- A bobbin for a flat cable band, 40 × 3 mm, that winds and unwinds as a robot's forearm rolls 200 degrees each way.
- It sits on a steel shaft's neck, 66 mm in diameter and 72 mm long, between two larger flanges. It therefore has to go on from the side, and must turn with the shaft.
- On the rear flange, eight M5 screw heads, 8.5 mm wide and 5 mm high, stand on an 80 mm circle.
- The band's inner end is folded and leaves forward, along the shaft, to a slot in the front flange that lies in line with one of these heads.
- Shaft and bobbin are later pushed together through a 120.4 mm bore into a 140 mm chamber.
- The band rubs on it for years without grease.
- 1,500 robots a year, each with one complete bobbin.

Since the bobbin cannot slide over the shaft's flanges, it is made of two halves. They are identical, so one mould makes all 3,000 a year. Acetal slides well against the cable's jacket without grease.

Each half stops 0.5 mm short of the middle plane. The 1 mm gap lets a cable tie pull both halves tight on the shaft. The tie runs on a stretch of core in front of the forward rim.

The core is 71 mm across, a 2.5 mm wall. The rims are 43 mm apart, 1.5 mm of play on each side of the band, and 118 mm across, so they pass the 120.4 mm bore. They thin from 3 mm at the split to 1.8 mm as draft.

Two small ribs straddle one screw head with a 9.2 mm gap and carry the hub round. A 40 mm wide opening in the forward rim lets the folded end out.

CAD program (build123d, mm):

```python
"""Coil hub. Half a bobbin on the roll shaft's waist, between its front flange and the screw heads, one of which drives it by two ribs.
z runs forward along the shaft's axis, and the waist lies from z = 194 to 266."""

import math
from typing import NamedTuple
from build123d import *

ADD, CUT, KEEP = Mode.ADD, Mode.SUBTRACT, Mode.INTERSECT
DRAFT = 1.5
PITCH = {3: 0.5, 4: 0.7, 5: 0.8, 6: 1, 8: 1.25, 10: 1.5, 16: 2, 20: 2.5}
CLEAR = {3: 3.4, 4: 4.5, 5: 5.5, 6: 6.6, 8: 9, 10: 11, 16: 18}
AXES = {"X": Vector(1, 0, 0), "Y": Vector(0, 1, 0), "Z": Vector(0, 0, 1)}


def corners(points, r=0):
    """A polygon (u, v[, r]) with its corners rounded."""
    if sum(a[0] * b[1] - a[1] * b[0] for a, b in zip(points, points[1:] + points[:1])) < 0:
        points = points[::-1]
    circles = []
    for before, p, after in zip(points[-1:] + points[:-1], points, points[1:] + points[:1]):
        here = Vector(*p[:2])
        a, b = (here - Vector(*before[:2])).normalized(), (Vector(*after[:2]) - here).normalized()
        radius = math.copysign(p[2] if len(p) > 2 else r, a.cross(b).Z)
        centre = here + Vector(-a.Y - b.Y, a.X + b.X) * (radius / (1 + a.dot(b)))
        circles.append((centre.X, centre.Y, radius))
    return circles


def rect(u0, u1, v0, v1, r=0):
    return corners([(u0, v0), (u1, v0), (u1, v1), (u0, v1)], r)


def disc(d, at=(0, 0)):
    return [(*at, d / 2)]


def inset(outline, by):
    return [(u, v, r - by) for u, v, r in outline]


def polar(r, angle, at=(0, 0)):
    return at[0] + r * math.cos(math.radians(angle)), at[1] + r * math.sin(math.radians(angle))


def ring(d, count, start=0, at=(0, 0)):
    return [polar(d / 2, start + 360 * k / count, at) for k in range(count)]


def bearings_of(outline):
    """For each circle, the angles at which the outline meets it and leaves it."""
    leave = [math.degrees(math.atan2(b[1] - a[1], b[0] - a[0]) - math.acos((a[2] - b[2]) / math.dist(a[:2], b[:2])))
             for a, b in zip(outline, outline[1:] + outline[:1])]
    return [(a, a + (b - a) % 360 if c[2] > 0 else a - (a - b) % 360) for c, a, b in zip(outline, leave[-1:] + leave[:-1], leave)]


def sketch(outline):
    """The face inside an outline, on XY."""
    if len(outline) == 1:
        return Face(Wire([Edge.make_circle(outline[0][2], Plane((*outline[0][:2], 0)))]))
    arcs = [[Vector(*polar(r, t, (u, v))) for t in (a, (a + b) / 2, b)] for (u, v, r), (a, b) in zip(outline, bearings_of(outline))]
    edges = []
    for arc, following in zip(arcs, arcs[1:] + arcs[:1]):
        if (arc[0] - arc[2]).length > 1e-6:
            edges.append(Edge.make_three_point_arc(*arc))
        edges.append(Edge.make_line(arc[2], following[0]))
    return Face(Wire(edges))


def across(axis, level):
    return {"X": Plane.YZ.offset(level), "Y": Plane.XZ.offset(-level), "Z": Plane.XY.offset(level)}[axis]


def sign(side):
    return 1 if side[0] == "+" else -1


def on(side, level, spot=(0, 0), turn=0):
    """A place on a face that looks toward side; its z points out of the metal."""
    plane = across(side[1], level)
    return Plane(plane.from_local_coords(spot), plane.x_dir, AXES[side[1]] * sign(side)).location * Rot(0, 0, turn)


def pad(outline, axis, start, end, mode=ADD):
    extrude(across(axis, min(start, end)) * sketch(outline), abs(end - start), dir=AXES[axis], mode=mode)


def taper(outline, axis, start, end, edge=0, draft=DRAFT, mode=ADD):
    """A pad that narrows by its draft from start to end, where its edge is rounded."""
    top = inset(outline, abs(end - start) * math.tan(math.radians(draft)))
    with BuildPart() as body:
        loft([across(axis, start) * sketch(outline), across(axis, end) * sketch(top)], ruled=True)
        if edge:
            fillet(body.faces().sort_by(Axis((0, 0, 0), AXES[axis]))[-1 if end > start else 0].edges(), edge)
    add(body.part, mode=mode)


def spin(profile, axis="Z", at=(0, 0), mode=ADD):
    """Revolves (diameter, level[, corner radius]) about an axis."""
    place = on("+" + axis, 0, at)
    half = sketch(corners([(d / 2, *rest) for d, *rest in profile]))
    revolve(place * (Plane.XZ * half), Axis(place.position, AXES[axis]), mode=mode)


def turned(profile):
    with BuildPart() as body:
        spin(profile)
    return body.part


class Holes(NamedTuple):
    """Drilled, tapped ("tap" blind, "thread" through) or reamed holes; sink is a spot face (diameter, height) over the level."""
    side: str
    level: float
    spots: list
    d: float
    depth: float
    kind: str = "drill"
    sink: tuple = ()

    @property
    def drill(self):
        return {"drill": self.d, "ream": round(self.d - 0.2, 1)}.get(self.kind) or round(self.d - PITCH[self.d] + 0.01, 1)

    @property
    def drilled(self):
        return self.depth + (3 * PITCH[self.d] if self.kind == "tap" else 1 if self.kind == "ream" else 0)

    def places(self, lift=0):
        return [on(self.side, self.level + sign(self.side) * lift, spot) for spot in self.spots]

    def tools(self):
        profile = [(0, self.sink[1]), self.sink, (self.sink[0], 0)] if self.sink else [(0, 0)]
        profile += [(self.d, 0), (self.d, -self.depth)]
        if self.drilled > self.depth:
            profile += [(self.drill, -self.depth), (self.drill, -self.drilled)]
        tool = turned(profile + [(0, -self.drilled - self.drill / 2 * math.tan(math.radians(20)))])
        return [place * tool for place in self.places()]

    def through(self, thickness, sink=()):
        """The matching clearance holes of a piece that lies on these."""
        return Holes(self.side, self.level + sign(self.side) * thickness, self.spots, CLEAR[self.d], thickness + 1, sink=sink)

    def threads(self):
        return [{"male": False, "d": self.d, "pitch": PITCH[self.d], "from": list(a.position), "to": list(b.position)}
                for a, b in zip(self.places(), self.places(-self.depth))]


class StrainWave(NamedTuple):
    """The case's seat on z = 0 and the output toward +z."""
    flange: tuple  # diameter, from, to
    body: tuple  # diameter, from, to
    holes: list
    output: tuple  # bore, diameter, from, to
    taps: Holes
    cup: tuple  # diameter of the flexspline, where its teeth begin
    shaft: tuple  # bore, diameter, from, to


ROLL_CASE_SPOTS, GEAR_HOUSING_SPOTS, ROLL_CIRCLE = ring(132, 8, 22.5), ring(132, 4, 45), 80
ROLL_UNIT = StrainWave((142, -10, 0), (120, 0, 38), [Holes("-Z", -4, ROLL_CASE_SPOTS, CLEAR[5], 4, sink=(9.5, 6)), Holes("-Z", -10, GEAR_HOUSING_SPOTS, CLEAR[5], 10)],
                       (70, 100, 22, 44), Holes("+Z", 44, ring(ROLL_CIRCLE, 8), 5, 12, "tap"), (84, 0), (57, 66, -28, 38))
BARREL_REAR = 140
BARREL_FRONT = 295
ROLL_BEARING_AT = BARREL_FRONT - 25
BAND = (40, 3)
BAND_AT = 224
BAND_PLAY = 1.5
COIL_HUB = 71
COIL_FLANGE = 118
HUB_SPLIT = 0.5
SHAFT_REAR = BARREL_REAR + ROLL_UNIT.output[3]
SHAFT_WAIST = (66, SHAFT_REAR + 10, ROLL_BEARING_AT - 4)  # diameter, from, to

waist, start, end = SHAFT_WAIST
inner, rim = BAND[0] / 2 + BAND_PLAY, COIL_FLANGE / 2 + 1
with BuildPart() as hub:
    for s in (1, -1):
        pad(corners([(y, BAND_AT + s * (inner + t)) for y, t in ((0, 0), (rim, 0.6), (rim, 2.4), (0, 3))]), "X", -rim, rim)
    pad(disc(COIL_FLANGE), "Z", start, end, KEEP)
    pad(corners([(-20, 0), (20, 0), (22, COIL_FLANGE), (-22, COIL_FLANGE)]), "Z", BAND_AT, end, CUT)  # the band's folded end leaves here
    pad(disc(COIL_HUB), "Z", BAND_AT - inner - 3.2, end - 0.3)
    for x in (-5.7, 5.7):
        taper(rect(x - 1.1, x + 1.1, start + 0.5, BAND_AT - inner - 1, 0.5), "Y", waist / 2 - 2, ROLL_CIRCLE / 2 + 4, draft=1)
    pad(disc(waist), "Z", start, end, CUT)
    pad(rect(-rim, rim, -rim, HUB_SPLIT), "Z", start, end, CUT)

result = hub.part
```
